A fibre-optic head looks down into each pocket of a carrier tape to see that it holds a part. This piece carries the head above the tape. 100 are needed a year.

Datum: the axis of an M4 tapped hole in the tape rail, and the flat plate on top of that rail, on which the piece stands.

- The plate reaches from 22 in front of the hole to 6.5 behind it.
- The tape lies on a floor in the rail, 1.8 below the plate's top. The pockets' middle is 28.75 in front of the hole for 12 mm tape, 26.75 for 8 mm and 37.45 for 32 mm; the head must be set over any of them.
- The head has an M4 thread 10 long under a hexagon, with the lens at its end. The lens should be 20 to 30 above the tape.
- A tape guide stands 6 to the left of the head's axis.
- Tweezers must reach the pockets from the front and the right.
- Load: a 4 g head and the tug of its fibre.

The head has to hang over the tape with nothing in front of it, so the bracket is a Z: a foot on the plate, an upright behind the pockets and an arm forward over them. It is milled from 6061 aluminium lying on its side, which gives the whole profile in one set-up. Only the slot and the thread are cut from above.

It is 10 wide, which leaves 1 to the tape guide. The arm is 7 thick, so the M4 thread has ten turns and the head stays square. With the arm's top 33.2 above the plate, the lens comes 25 above the tape, which is also the room for tweezers.

The foot is 6 thick with a slot 4.5 wide and 15.7 long. The screw can stand 11.2 along it, and the widest and narrowest tapes are 10.7 apart. At the 8 mm setting the screw's head still clears the 2.5 fillet at the upright by 0.5.

CAD program (OpenSCAD, mm):

```openscad
// Pocket bracket. In the finished piece x runs to the right, y to the back and z up, from the lower front left corner of its box.
// Set for 12 mm tape, it has the axis of the rail's tapped hole at x = 5, y = 35.5, and the plate's top at z = 0.

$fn = 96;
eps = 0.01;

THIN = 1.21;
CLEARANCE_4 = 4.5;
TAPE_EDGE = 78;
TAPE_Z = 937;
HOLE_LINE = TAPE_EDGE - 1.75;
POCKET_LINE = HOLE_LINE - 5.5;
RAIL_TOP = TAPE_Z + 0.6;
LIP_TOP = RAIL_TOP + THIN;

// The box that the bracket takes in the machine: from and to along x, y and z. Its lowest corner is the piece's origin.
left = 172;
right = 182;
front = 64;
back = 113;
low = LIP_TOP;
high = 972;
middle = (left + right) / 2;

POCKET_SLOT_Y = [95, 110.7];  // brings the fibre over the pockets of any tape: 2 back for 8, 8.7 forward for 32

// Points of a quarter turn, for a rounded corner.
function arc(centre, r, from, to, steps = $fn / 4) =
    [for (i = [0 : steps])
        let (a = from + (to - from) * i / steps)
        centre + r * [cos(a), sin(a)]];

// Side view: y across, z up.
module profile() {
    polygon(concat(
        [[83, low], [back, low], [back, low + 6]],
        arc([91 + 2.5, low + 6 + 2.5], 2.5, 270, 180),
        arc([91 - 3, high - 3], 3, 0, 90),
        [[front, high], [front, high - 7]],
        arc([83 - 2.5, high - 7 - 2.5], 2.5, 90, 0)
    ));
}

module pocket_slot(radius) {
    width = CLEARANCE_4;
    length = POCKET_SLOT_Y[1] - POCKET_SLOT_Y[0];
    translate([middle - width / 2, POCKET_SLOT_Y[0], low - eps])
        linear_extrude(high - low + 2 * eps)
            offset(r = radius)
                translate([radius, radius])
                    square([width - 2 * radius, length - 2 * radius]);
}

module bracket() {
    difference() {
        translate([left, 0, 0])
            rotate([90, 0, 90])
                linear_extrude(right - left)
                    profile();

        translate([middle, POCKET_LINE, high - 7 - eps])
            cylinder(d = 4, h = 7 + 2 * eps);

        pocket_slot(2);
    }
}

translate([-left, -front, -low])
    bracket();
```
